- A robot's hand for waving and for hanging light things on. It doesn't grip.
- It should read as a cupped hand with fingers from across a room.
- Mates with the flat base of the forearm fork: 1.5 mm sheet, 54 mm fore and aft and 22.5 mm across, with four 2.2 mm holes on a 14 mm circle at 45° round its centre. Screws are driven from inside the fork, so whatever holds them must be reached from the hand's side.
- Load: 50 g near the fingertips, with the arm in any position. The robot also falls on its hands several times a day.
- Children touch it.
- One for each arm, 800 a year; the operator wants few kinds of spares.

One symmetrical shape serves both arms, which halves the spares. It is a single blank of 1.5 mm aluminium, laser-cut, folded and powder-coated white.

The palm is 42 mm wide. At the wrist a 25 mm flange folds up against the fork, with the matching four holes centred 14.5 mm from the hand's back. That leaves over 4 mm between the nuts and the bend, so they can be held from the open palm.

The tip curls in two bends, 40° and then 50°, and makes the hand 71 mm long. A slanting finger folds up at each side, 48 mm over both. Its rounded end stops 54 mm from the wrist, 1 mm short of where the tip begins to curl. Tip and wrist are bent first, then the fingers.

The 50 g load is slight: 0.5 N × 71 mm over the wrist's bend gives about 2 MPa. The sheet is there for the falls, which need a test. Outer corners are rounded.

The part in FreeCAD (millimetres):

```python
"""Hand: x from the wrist's face on the fork to the tip, y across the palm, z inward from the hand's back.
The centre of the fork's base lies at (0, 0, HAND_OUT)."""

import math
import FreeCAD as App
import Part
from FreeCAD import Vector

SHEET = 1.5
BEND = 2 * SHEET
M2_CLOSE = 2.2
SCREW_CIRCLE, CENTRE_HOLE = 14, 8
HAND_W, HAND_OUT, HAND_L, WRIST_L = 48, 14.5, 55, 22
FINGER = [(19, 3), (19, 9, 6), (67, 32.5, 5.5), (44.5, 3)]
TIP_ANGLES, TIP_LENGTHS = (40, 50), (17, 6.5)


def sin(a):
    return math.sin(math.radians(a))


def cos(a):
    return math.cos(math.radians(a))


def ring(start=0):
    """The wrist's four screws, the first at the angle start."""
    return [(SCREW_CIRCLE / 2 * cos(start + a), SCREW_CIRCLE / 2 * sin(start + a)) for a in range(0, 360, 90)]


def mirrored(half):
    """A whole outline from its corners on the +x side."""
    return half + [(-x, *rest) for x, *rest in half[::-1] if x]


def outline(corners):
    """A face through corners (x, y) or (x, y, radius)."""
    points = [Vector(c[0], c[1], 0) for c in corners]
    runs = []
    for i, (x, y, *radius) in enumerate(corners):
        p = points[i]
        if radius:
            r = radius[0]
            a = (points[i - 1] - p).normalize()
            b = (points[(i + 1) % len(points)] - p).normalize()
            half = a.getAngle(b) / 2
            reach = r / math.tan(half)
            middle = (a + b).normalize() * (r / math.sin(half) - r)
            runs.append([p + a * reach, p + middle, p + b * reach])
        else:
            runs.append([p])
    edges = []
    for i, run in enumerate(runs):
        edges.append(Part.LineSegment(runs[i - 1][-1], run[0]).toShape())
        if len(run) == 3:
            edges.append(Part.Arc(*run).toShape())
    return Part.Face(Part.Wire(edges))


def holes(d, places):
    """Cylinders for round holes through a flange."""
    return [Part.makeCylinder(d / 2, SHEET + 2, Vector(x, y, -1)) for x, y in places]


def edge_at(x, y, outward):
    """The place of a bend on a flat sheet: x along the edge, y outward at that angle."""
    return App.Placement(Vector(x, y, 0), App.Rotation(Vector(0, 0, 1), outward - 90))


def fold(edge, length, angle=90, t=SHEET):
    """Gives a bend, centred on edge, and the placement of the flange that follows it."""
    hinge = Vector(0, 0, 2 * t)
    profile = Part.Face(Part.makePolygon([
        Vector(-length / 2, 0, 0),
        Vector(-length / 2, 0, t),
        Vector(length / 2, 0, t),
        Vector(length / 2, 0, 0),
        Vector(-length / 2, 0, 0),
    ]))
    bend = profile.revolve(hinge, Vector(1, 0, 0), angle)
    turn = App.Placement(Vector(0, 0, 0), App.Rotation(Vector(1, 0, 0), angle), hinge)
    return bend.transformed(edge.toMatrix()), edge * turn


width = HAND_W - 2 * BEND
thickness = Vector(0, 0, SHEET)
palm = Part.makeBox(HAND_L - BEND, width, SHEET, Vector(BEND, -width / 2, 0))
parts = []

bend, plane = fold(edge_at(BEND, 0, 180), width)
wrist = outline(mirrored([(width / 2, 0), (width / 2, WRIST_L, 3)])).extrude(thickness)
centre = HAND_OUT - BEND
for hole in holes(M2_CLOSE, [(x, y + centre) for x, y in ring(45)]) + holes(CENTRE_HOLE, [(0, centre)]):
    wrist = wrist.cut(hole)
parts += [bend, wrist.transformed(plane.toMatrix())]

start, end = FINGER[0][0], FINGER[-1][0]
for s in (1, -1):
    bend, plane = fold(edge_at((start + end) / 2, s * width / 2, 90 * s), end - start)
    finger = outline([(s * (x - (start + end) / 2), z - BEND, *r) for x, z, *r in FINGER]).extrude(thickness)
    parts += [bend, finger.transformed(plane.toMatrix())]

bend, knuckle = fold(edge_at(HAND_L, 0, 0), width, TIP_ANGLES[0])
flange = Part.makeBox(width, TIP_LENGTHS[0], SHEET, Vector(-width / 2, 0, 0))
parts += [bend, flange.transformed(knuckle.toMatrix())]

tip_edge = knuckle * App.Placement(Vector(0, TIP_LENGTHS[0], 0), App.Rotation())
bend, plane = fold(tip_edge, width, TIP_ANGLES[1])
tip = outline(mirrored([(width / 2, 0), (width / 2, TIP_LENGTHS[1], 2)])).extrude(thickness)
parts += [bend, tip.transformed(plane.toMatrix())]

result = palm.multiFuse(parts).removeSplitter()
Part.show(result)
```
